A cable plug sticks out behind the lifting deck of a pipe crawler, and gets knocked from the side. Design a guard for it; 300 a year, in dirty water.

Datum: axis of the deck's rear pivot, in the outer face of the deck's side rail. x forward, z up.
- The pivot's bush stands 0.9 mm out of the rail, 15 mm across. A turning washer and screw head, 10 mm across, reach 5 mm out.
- One M4 thread in the deck behind the rail, at x = -17, z = 6.
- The plug's axis, 21 mm inboard, runs from (-66, 5) down to (-102, -23); it is 20 mm thick. Its lead goes on to (-111, -34).
- With the lift down, a like pivot end, 15 mm across, lies at (0, -23). The lower rail's outer face is in the mounting plane, and the guard may brush it.
- A lowering bow's rod passes 10 mm outside the mounting plane.

The guard is a flat arm that runs back beside the lower half of the plug and the start of its lead, as far as x = -120 and z = -50. It is milled from 6061, which resists dirty water and needs no tool.

It is 8 mm thick. That buries the pivot's screw head with 3 mm to spare, and leaves 2 mm to the bow's rod.

A 15.2 mm recess fits over the pivot's bush, so the bush and one sunk M4 screw locate the arm and stop it turning. The hole through the recess is 10.5 mm, which lets the washer and screw turn freely.

Under the pivot the lower edge is cut up to z = -10. It clears the lower pivot's end by 5.5 mm when the lift is down. The outer edges are bevelled 1.2 mm so they don't catch. As the lift comes down, the lower edge behind the pivot meets the lower rail's top edge with no gap. With a sharp inner edge, a little side play could set it down on the rail and stop the lift. So this inner edge has a bevel at least 2 mm high and 2 mm deep from x = -47 to x = -13, which leads it past the rail. The other inner edges stay plain, as none of them reaches the rail.

The model, in build123d:

```python
"""Lead guard. The brief's datum lies at (-121, -42, 0) here; y points left, and the guard's outer face looks to -y."""

import math
from functools import cache
from build123d import *

PIVOT_X = -121
RAIL_Y = 39
RAIL_T = 3
CLEAR = {2: 2.4, 2.5: 2.9, 3: 3.4, 4: 4.5, 5: 5.5, 6: 6.6, 8: 9}
X, Y, Z = Vector(1, 0, 0), Vector(0, 1, 0), Vector(0, 0, 1)
CUT = Mode.SUBTRACT
FOOT = (Align.CENTER, Align.CENTER, Align.MIN)


def spot(x, y, z, way=Z):
    """A place on a face; its z points out of the face."""
    return Plane((x, y, z), x_dir=Y if abs(way.X) > 0.99 else X if abs(way.X) < 0.01 else Y, z_dir=way).location


def outline(points, radius=0):
    """A face through corners (x, y) or (x, y, radius)."""
    corners, ends = [Vector(p[0], p[1]) for p in points], []
    for k, p in enumerate(points):
        r, here = p[2] if len(p) > 2 else radius, corners[k]
        back, on = (corners[k - 1] - here).normalized(), (corners[(k + 1) % len(points)] - here).normalized()
        half = math.radians(back.get_angle(on)) / 2
        reach = r / math.tan(half)
        ends.append((here + back * reach, here + (back + on).normalized() * (r / math.sin(half) - r) if r else None, here + on * reach))
    edges = []
    for (a, middle, b), (following, _, _) in zip(ends, ends[1:] + ends[:1]):
        edges += [Edge.make_three_point_arc(a, middle, b)] if middle else []
        edges += [Edge.make_line(b, following)] if (following - b).length > 1e-6 else []
    return Face(Wire(edges))


def prism(axis, a, b, *faces, mode=Mode.ADD):
    """Extrudes faces from a to b along x (drawn in y, z), y (in x, z) or z (in x, y)."""
    low, high = sorted((a, b))
    plane = {"x": Plane.YZ.offset(low), "y": Plane.XZ.offset(-high), "z": Plane.XY.offset(low)}[axis]
    extrude([plane * face for face in faces], amount=high - low, dir=plane.z_dir, mode=mode)


def rounds(places, d, start, end, mode=Mode.ADD):
    """Cylinders from start to end below each place."""
    with Locations(*[place * Pos(0, 0, -end) for place in places]):
        Cylinder(d / 2, end - start, align=FOOT, mode=mode)


def holes(places, d, start, end):
    rounds(places, d, start, end, CUT)


GUARD_SCREW = (-138, 6)


@cache
def make_lead_guard():
    with BuildPart() as guard:
        prism("y", -RAIL_Y - RAIL_T, -50, outline([(-78, 15, 3), (-167, 17, 3), (-175, 5, 4), (-209, -11, 4), (-221, -9, 2), (-241, -17, 2), (-227, -50, 2), (-210, -50, 2), (-198, -38, 6), (-168, -23, 4), (-158, -28, 4), (-142, -22, 4), (-134, -10, 4), (-78, -10, 3)]))
        chamfer(guard.faces().sort_by(Axis.Y)[0].edges(), 1.2)
        lead_in = outline([(-168, -20.6), (-168, -34), (-134, -34), (-134, -7.6), (-142, -19.6), (-158, -25.6)])  # the lower edge's corners, raised by 2.4
        add(Solid.extrude(Plane.XZ.offset(RAIL_Y + RAIL_T) * lead_in, (0, -4, -4)), mode=CUT)  # bevels the inner edge that comes down past the lower rail
        holes([spot(PIVOT_X, -RAIL_Y - RAIL_T, 0, Y)], 15.2, 0, 2.5)
        holes([spot(PIVOT_X, -50, 0, -Y)], 10.5, 0, 8)
        holes([spot(GUARD_SCREW[0], -50, GUARD_SCREW[1], -Y)], 8, 0, 4)
        holes([spot(GUARD_SCREW[0], -50, GUARD_SCREW[1], -Y)], CLEAR[4], 0, 8)
    return guard.part


result = make_lead_guard()
```
